- Where: between a robot shoulder's cable duct and the flat cover of its threading hole.
- Datum: centre of the hole, which measures 56 × 92 mm with 10 mm corner radii.
- The duct's face round the hole is milled flat, with no groove or step.
- Cover: 96 × 124 mm, 3 mm thick, corner radius 6.
- Six M5 screws at (±41, 0) and (±41, ±54) clamp the cover.
- Keeps dust and splashes out, IP54, at 0 to 45 °C; there is no pressure.
- Wiring is pulled past the hole's edge during fitting, so nothing may stick into it.
- One per robot, 400 robots a year.

With no groove to limit the squeeze, a soft foam would be crushed flat at the screws and left loose between them. A 1 mm nitrile sheet is firm enough to be clamped directly, and settles to about 0.8 mm.

It covers the face under the cover out to the full 96 × 124 mm, so the cover is supported out to its edges and doesn't bend over a narrow ring. The screws pass through 5.5 mm holes, which also locate the gasket. Between the middle holes and the opening 6 mm of unbroken rubber remains, and that is the seal.

The opening is 4 mm larger all round than the duct's hole, 64 × 100 mm with 14 mm corner radii, so that nothing sticks into the hole. The hole is cast, the screws leave the gasket 0.25 mm of play, and the squeeze pushes rubber inward. Rubber keeps its volume, so the 16 mm band at each side can spread to 20 mm as it is squeezed from 1 to 0.8 mm, 2 mm of that inward; after the screws' play, 1.75 mm is left for the casting's tolerance. With an opening of the hole's own size the band would be 20 mm and could spread by 2.5 mm inward; with the play, a lip of up to 2.75 mm could catch the wiring, even in a true casting. The outline is laser-cut from sheet.

The part in FreeCAD (millimetres):

```python
"""Duct gasket, as cut, drawn in its place on the robot: the hole's centre lies at x = -37, y = 166, and the duct's face at z = 424."""

import FreeCAD as App
import Part
from FreeCAD import Vector

GASKET = 1  # flat nitrile: its thickness as cut
CLEARANCE = {3: 3.4, 4: 4.5, 5: 5.5, 6: 6.6, 8: 9, 10: 11, 12: 13.5, 16: 17.5, 20: 24}
DUCT_X, DUCT_TOP = -37, 424

DUCT_SCREWS = [(DUCT_X + x, y) for x in (-41, 41) for y in (112, 166, 220)]


def oblong(u0, v0, u1, v1, r):
    box = Part.makeBox(u1 - u0, v1 - v0, GASKET, Vector(u0, v0, DUCT_TOP))
    corners = [e for e in box.Edges if e.BoundBox.ZLength > GASKET / 2]
    return box.makeFillet(r, corners)


MOUTH_MARGIN = 4  # keeps the squeezed rubber out of the duct's cast hole

DUCT_COVER = oblong(DUCT_X - 48, 104, DUCT_X + 48, 228, 6)
DUCT_MOUTH = oblong(
    DUCT_X - 28 - MOUTH_MARGIN,
    120 - MOUTH_MARGIN,
    DUCT_X + 28 + MOUTH_MARGIN,
    212 + MOUTH_MARGIN,
    10 + MOUTH_MARGIN,
)

holes = [Part.makeCylinder(CLEARANCE[5] / 2, GASKET + 2, Vector(x, y, DUCT_TOP - 1)) for x, y in DUCT_SCREWS]

result = DUCT_COVER.cut([DUCT_MOUTH] + holes)
Part.show(result)
```
